At the end of a robot's arm this piece swings 3 kg of tool and part through 90 degrees, from facing sideways to facing down, 300 a year. From the pivot, an 8 mm pin between two cheeks 40 mm apart with two bronze bushes 10 mm across and 10 long, the tool's plate bolts on at x -11 with M4 screws at y ±11, z -9.5 and -19.5; an air cylinder's rod eye, 12 mm thick and 16 across, takes an 8 mm pin at x 15, z -15, pushes down with 400 N, pulls up with 345 N and rises 30 mm, and the cylinder's body begins at z 40. In the turned position an M5 set screw carried here must meet a fixed 8 mm cross pin at x -3, z 24, at y 13, and the shop air holds plastic dust.

Pivot, crank pin and tool face have to keep their places to each other, so I mill them into one block of 6061. It is 39.6 mm wide, which leaves 0.2 mm to each cheek.

The rod's eye runs in a slot 12.4 mm wide through the middle, so the crank pin is held on both sides and the cylinder pulls straight. The slot begins 0.5 mm clear of the eye. Bush and pin bores are reamed 0.02 mm under size for a press fit, with chamfered mouths.

The set screw stands at x 24. A quarter turn brings that place to z 24, right at the cross pin. There the cylinder's 345 N on a 15 mm lever presses with about 215 N. The M5 thread runs through 19 mm of aluminium, but the screw is 10 mm long and stands 4 mm out to reach the pin, so 6 mm of it grips; that still holds easily. The nose ends at x 30, so when turned up it stays 10 mm below the cylinder.

The upper corner behind the pivot has to be cut away: at the end of the turn the cross pin stands there, 4 mm off the block. A full corner would strike it about 28 degrees too soon. The block is left bare.

CAD program (CadQuery, mm):

```python
"""Tool bracket."""

import math
import cadquery as cq

PITCH = {3: 0.5, 4: 0.7, 5: 0.8, 6: 1.0, 8: 1.25, 12: 1.75}  # ISO 261, coarse
PRESS = 0.02
LEAD_IN = 0.4

WRIST = dict(x=-11, crank=15, gap=40, pin=8, bush=(10, 10))
WRIST_CYLINDER = dict(rod=12, eye=16)
WRIST_STOP = dict(z=24, seat=-5, y=13, d=5)
TOOL_PLATE = dict(x=(-19, -11))
TOOL_PLATE_SCREWS = dict(d=4, length=12, grip=3.5, spots=[(y, z) for y in (-11, 11) for z in (-9.5, -19.5)])

half, face, nose, foot = WRIST["gap"] / 2 - 0.2, TOOL_PLATE["x"][1], WRIST_STOP["z"] + 6, -24
crank, seat = WRIST["crank"], WRIST_STOP["seat"]

# corners (x, z, radius)
corners = [(face, 10, 2), (face, foot, 2), (nose, foot, 3), (nose, seat, 1), (14, seat, 7.5), (8, 10, 9)]
bracket = cq.Workplane("XZ").polyline([c[:2] for c in corners]).close().extrude(half, both=True)
for x, z, radius in corners:
    bracket = bracket.edges("|Y").edges(cq.selectors.NearestToPointSelector((x, 0, z))).fillet(radius)

# the gap for the eye of the piston rod
gap_x = crank - WRIST_CYLINDER["eye"] / 2 - 0.5
bracket = bracket.cut(
    cq.Workplane("XY")
    .box(nose - gap_x, WRIST_CYLINDER["rod"] + 0.4, 10 - foot, centered=(False, True, False))
    .translate((gap_x, 0, foot))
)

# the bores for bush and pin
side = cq.Workplane("XZ", origin=(0, -half, 0))
bracket = bracket.copyWorkplane(side).pushPoints([(0, 0)]).hole(WRIST["bush"][0] - PRESS)
bracket = bracket.copyWorkplane(side).pushPoints([(crank, -crank)]).hole(WRIST["pin"] - PRESS)

# the chamfer at the mouth of a bore
bracket = (
    bracket.faces("<Y or >Y")
    .edges("%CIRCLE")
    .filter(lambda e: e.IsClosed())
    .chamfer(LEAD_IN + PRESS / 2)
)

# Blind tapped holes, drilled three pitches deeper than their thread.
d = TOOL_PLATE_SCREWS["d"]
depth = math.ceil(TOOL_PLATE_SCREWS["length"] - TOOL_PLATE_SCREWS["grip"] + 1.5 * PITCH[d])
back = cq.Workplane("YZ", origin=(face, 0, 0))
for diameter, deep in ((d, depth), (round(d - PITCH[d], 1), depth + 3 * PITCH[d])):
    bracket = (
        bracket.copyWorkplane(back)
        .pushPoints(TOOL_PLATE_SCREWS["spots"])
        .circle(diameter / 2)
        .cutBlind(deep)
    )

# the hole for the stop screw
bracket = (
    bracket.copyWorkplane(cq.Workplane("XY", origin=(0, 0, seat)))
    .pushPoints([(WRIST_STOP["z"], WRIST_STOP["y"])])
    .hole(WRIST_STOP["d"])
)

result = bracket
```
